A syringe plunger has to push a toy launcher up through a 2 mm pin. Two equal plates, one on each side of the plunger's upright rib, make that link; 40,000 a year.

From the pin's axis, in mm, with the plunger's axis running straight back from it:
- The plates turn on the pin.
- The plunger's thumb disc, 14 across and 1.5 thick, has its front face 11.5 back.
- Behind the disc runs a level rib, 1 thick, on the axis.
- A second 2 mm pin, 14.5 back and 10.5 down, holds the plates together.

The launcher's underside is 12 above the pin and rises to the rear, at 3.5 to 6.5° to the plunger's axis; the syringe's flange comes within 26.5 behind the pin. The push is 0.6 N, but 10 N if a hard thumb works against a launcher that is held down. If someone lifts the launcher by hand, the link is pulled with 3.3 N. Assembly is by hand, without glue.

The plates close sideways over the plunger, so the disc and the level rib need one T-shaped slot, open to the rear. In 2.5 mm paper-faced foam board that is a single die cut.

The disc's slot is 1.5 mm wide, as thick as the disc, and 13.6 mm long, so its ends pinch the 14 mm rim and take up the play. The rib's slot is also 1.5 mm wide. The push goes into the solid board between disc and pin. At 10 N the pin bears on each plate with 5 N, or 1 MPa over 2 x 2.5 mm; that may dent the hole, but 10 mm of board stands behind it.

The pull is the weaker direction. It loads only the two jaws behind the disc, and the upper one hangs on a 4.7 mm bridge. The bridge can't grow much: its top is at 11.5 mm, under a launcher that comes down to 12.4 mm at the bridge's front end, 7 mm behind the pin. The lower jaw is a deeper lobe with room for the second pin.

The main pin runs in a 2.3 mm hole; the second is gripped in 1.6 mm.

The model, in CadQuery:

```python
"""Bracket plate. Two of these are clamped on the plunger's upright rib. A T-slot, open to the rear for the level rib, takes the thumb disc and pinches its rim.
The disc pushes on the solid front with 0.6 N, or 10 N if the launcher is held down; the jaws behind it are loaded only if the launcher is lifted by hand, with 3.3 N against the seals."""

import cadquery as cq

BOARD = 2.5
PINCH = 0.4  # the disc's slot is this much shorter than the disc is wide, and the second pin's hole this much narrower than the pin
NIB = 0.5
WIRE = 2  # both pins
RUN_HOLE = 2.3
GRIP_HOLE = WIRE - PINCH
BRACKET_FRONT, BRACKET_HIGH, BRACKET_STEP = 4, 15, -7
LOBE_REAR, LOBE_BOTTOM, LOBE_R = -23, -16, 6
DISC_AT, CLAMP_AT = -11.5, (-14.5, -10.5)
BRIDGE, HOOK, RIB_SLOT = 4.5, 6, 1.5  # board above and behind the thumb disc, and the slot for the level rib
DISC_SLOT = 1.5  # the narrowest slot that the die cuts; the thumb disc fills it
RAM_DISC = 14
DISC = 1.5
WEB = 1

half, hook_rear, top = BRACKET_HIGH / 2, DISC_AT - DISC - HOOK, RAM_DISC / 2 + BRIDGE
plate = (
    cq.Workplane("XY")
    .polyline([(LOBE_REAR, LOBE_BOTTOM), (BRACKET_STEP, LOBE_BOTTOM), (BRACKET_STEP, -half), (BRACKET_FRONT, -half), (BRACKET_FRONT, half), (BRACKET_STEP, half),
               (BRACKET_STEP, top), (hook_rear, top), (hook_rear, -WEB / 2), (LOBE_REAR, -WEB / 2)])
    .close()
    .extrude(BOARD / 2, both=True)
)
plate = plate.edges("<X and <Y").fillet(LOBE_R)
plate = (
    plate.edges("|Z")
    .filter(lambda e: e.Center().x > BRACKET_STEP - NIB or e.Center().y > -WEB)
    .fillet(2 * NIB)
)

disc_slot = (
    cq.Workplane("XY")
    .center(DISC_AT - DISC / 2, 0)
    .slot2D(RAM_DISC - PINCH, DISC_SLOT, 90)
    .extrude(BOARD, both=True)
)
rib_slot = (
    cq.Workplane("XY")
    .moveTo(LOBE_REAR - DISC / 2, -WEB / 2)
    .rect(DISC_AT - LOBE_REAR, RIB_SLOT, centered=False)
    .extrude(BOARD, both=True)
)
plate = plate.cut(disc_slot).cut(rib_slot)

result = (
    plate.faces(">Z")
    .workplane(origin=(0, 0, 0))
    .hole(RUN_HOLE)
    .pushPoints([CLAMP_AT])
    .hole(GRIP_HOLE)
)
```
